Children must not get at a toy's AAA cell without a tool. Design the cover. The datum is the cell's axis, with x to the right from the middle of its trough.

1. The cell is up to 10.5 across. The trough is 13.6 wide outside and begins at x -33.5. Its front wall ends 4.4 above the axis, its back wall at the axis's height. Left of x -28.4 the whole trough ends at the axis's height.
2. At x 29 a fixed end block begins. It has an opening 4.4 wide, from 4.2 to 6.1 above the axis, that runs in to x 31.2.
3. Behind, a fixed foot stands 7.0 from the axis, across the middle.
4. The closing screw is at x -30.8, 3.8 in front of the axis, and its thread enters the holder at the axis's height. It is 2.3 x 12, with a neck 1.6 across and 6.6 long under its head. Undone, it must stay in the cover.
5. Volume is 50,000 a year.

The cover is a thin shell with a hook at one end and a screw at the other, moulded in ABS.

Its wall is 1.3 mm. The back follows the cell with an inside radius of 5.5, which leaves 0.25 round the largest cell, and an outside radius of 6.8, which passes the foot behind by 0.2.

At the right end a tongue, 3.6 wide and 1.2 thick, slides into the block's opening. One screw at the left end is then enough to close the cover.

The screw stands in a pillar with a lip 1.2 mm thick at the top. It cuts its way through this lip once and then hangs in it by its neck. Under the lip there are 5.6 mm of free height for the 5.4 mm of thread, so the undone screw draws up fully and the cover can slide off. Fastened, about 5 mm of thread holds in the trough.

The model, in FreeCAD:

```python
"""Battery cover. Undone, its screw draws up into the pillar at the left end and stays there, and the cover slides off.
The cell's axis runs along x at y = 8.8, z = 77.8; y points to the back and z up."""

import math

import FreeCAD as App
import Part
from FreeCAD import Vector

DRAFT = 1.0
DEEP_DRAFT = 0.6  # on tall walls
SHUT_OFF = 3  # lean of the edges along which a mould's halves shut on each other
SLIP = 0.1  # small allowance on the screw's hole and on the pillar's place
PLAY = 0.2  # between the pillar and the trough's wall beside it
LEAD_IN = 0.3
SCREW_HOLE = 2.6
PILOT = 1.85
BOSS_D = 5.0
BOX_BACK = 2
TROUGH_HALF = 33.5
TROUGH_WALL = 1.3
CELL_L = 44.3
CELL_AT = (8.8, 77.8)
PLUS_PLATE = 22.2
LID_R = 6.8  # the back of the cover follows the cell
LID_SEAM = 82.2
LID_END = 29
LID_SCREW = (-30.8, 5)
LID_LIP = 1.2  # the screw forms its thread through it once, and then hangs in it by its neck
CONTACT_T = 0.4
DIMPLE = (3, 0.5)  # diameter and height of the bump on the plus contact, which meets the cell
SPRING_FITTED = 4
CELL_MINUS = PLUS_PLATE - DIMPLE[1] - CELL_L
MINUS_PLATE = CELL_MINUS - SPRING_FITTED - CONTACT_T
LID_STEP = MINUS_PLATE - TROUGH_WALL  # beyond it the cover reaches down to the cell's axis
LID_PILLAR = LID_STEP - SLIP - PLAY  # the right face of the pillar round the cover's screw


def plan(x0, x1, y0, y1, z, radius=0):
    """A rectangle at height z; the radius rounds its front left corner."""
    if not radius:
        return Part.makePolygon([Vector(x0, y0, z), Vector(x1, y0, z), Vector(x1, y1, z), Vector(x0, y1, z), Vector(x0, y0, z)])
    first, last = Vector(x0 + radius, y0, z), Vector(x0, y0 + radius, z)
    middle = radius * (1 - math.sqrt(0.5))
    sides = Part.makePolygon([first, Vector(x1, y0, z), Vector(x1, y1, z), Vector(x0, y1, z), last])
    corner = Part.Arc(last, Vector(x0 + middle, y0 + middle, z), first).toShape()
    return Part.Wire(sides.Edges + [corner])


def drafted(x0, x1, y0, y1, start, end, angle=DRAFT, radius=0):
    """The rectangle, extruded from z = start to z = end and narrowing on the way."""
    inset = abs(end - start) * math.tan(math.radians(angle))
    mouth = plan(x0, x1, y0, y1, start, radius)
    far = plan(x0 + inset, x1 - inset, y0 + inset, y1 - inset, end, radius - inset if radius else 0)
    return Part.makeLoft([mouth, far], True, True)


def tapered(diameter, start, end, draft=DRAFT):
    """A round boss or cored hole from z = start to z = end, narrowing on the way."""
    way = 1 if end > start else -1
    height = abs(end - start)
    return Part.makeCone(diameter / 2, diameter / 2 - height * math.tan(math.radians(draft)), height, Vector(0, 0, start), Vector(0, 0, way))


def cored(diameter, mouth, end):
    """A deep hole that narrows from z = mouth to z = end, with a lead-in at its mouth."""
    lead_in = tapered(diameter + 2 * LEAD_IN, mouth, mouth + (end - mouth) * 0.4 / abs(end - mouth), 45)
    return tapered(diameter, mouth, end, DEEP_DRAFT).fuse(lead_in)


def pilot(mouth, end):
    """The hole for a thread-forming screw."""
    return cored(PILOT + 0.1, mouth, end)


def hood(inset, x0, x1):
    """The trough's section, square in front and round behind, run from x0 to x1."""
    radius, (y, z) = LID_R - inset, CELL_AT
    crown, back = Vector(x0, y, z + radius), Vector(x0, y + radius, z)
    middle = Vector(x0, y + radius * math.sqrt(0.5), z + radius * math.sqrt(0.5))
    sides = Part.makePolygon([crown, Vector(x0, -20, z + radius), Vector(x0, -20, 60), Vector(x0, y + radius, 60), back])
    section = Part.Wire(sides.Edges + [Part.Arc(back, middle, crown).toShape()])
    return Part.Face(section).extrude(Vector(x1 - x0, 0, 0))


def lid_reach(end, back=50):
    """All that lies left of x = end at the height of the cell's axis; its faces lean outward from there up."""
    return drafted(-60, end, -30, back, CELL_AT[1], 100, -SHUT_OFF)


def under_lid():
    """The room under the cover's roof and front edge, run on past both ends."""
    inner = BOX_BACK + TROUGH_WALL
    return hood(TROUGH_WALL, -60, 60).cut(drafted(-70, 70, -30, inner, LID_SEAM, 100, -SHUT_OFF))


start, end, top = 0.15 - TROUGH_HALF, LID_END - 0.3, CELL_AT[1] + LID_R
room = under_lid()
room = room.cut(drafted(-70, start + TROUGH_WALL, -30, 30, top, 50, DEEP_DRAFT))  # end wall
room = room.cut(lid_reach(LID_PILLAR, LID_SCREW[1] + BOSS_D / 2))  # the screw's pillar

cover = drafted(start, end, BOX_BACK + 0.05, 20, CELL_AT[1], 90, DEEP_DRAFT, 1.1)
cover = cover.common(hood(0, -40, 40))
cover = cover.cut(room)
tongue = Part.makeBox(4, 3.6, 1.2, Vector(LID_END - 2, CELL_AT[0] - 1.8, LID_SEAM + 0.1))  # tongue under the end block
cover = cover.fuse(tongue).removeSplitter()
for hole in (tapered(SCREW_HOLE + SLIP, CELL_AT[1], top - LID_LIP), pilot(top, top - LID_LIP)):
    cover = cover.cut(hole.translated(Vector(LID_SCREW[0], LID_SCREW[1], 0)))

result = cover.removeSplitter()
Part.show(result)
```
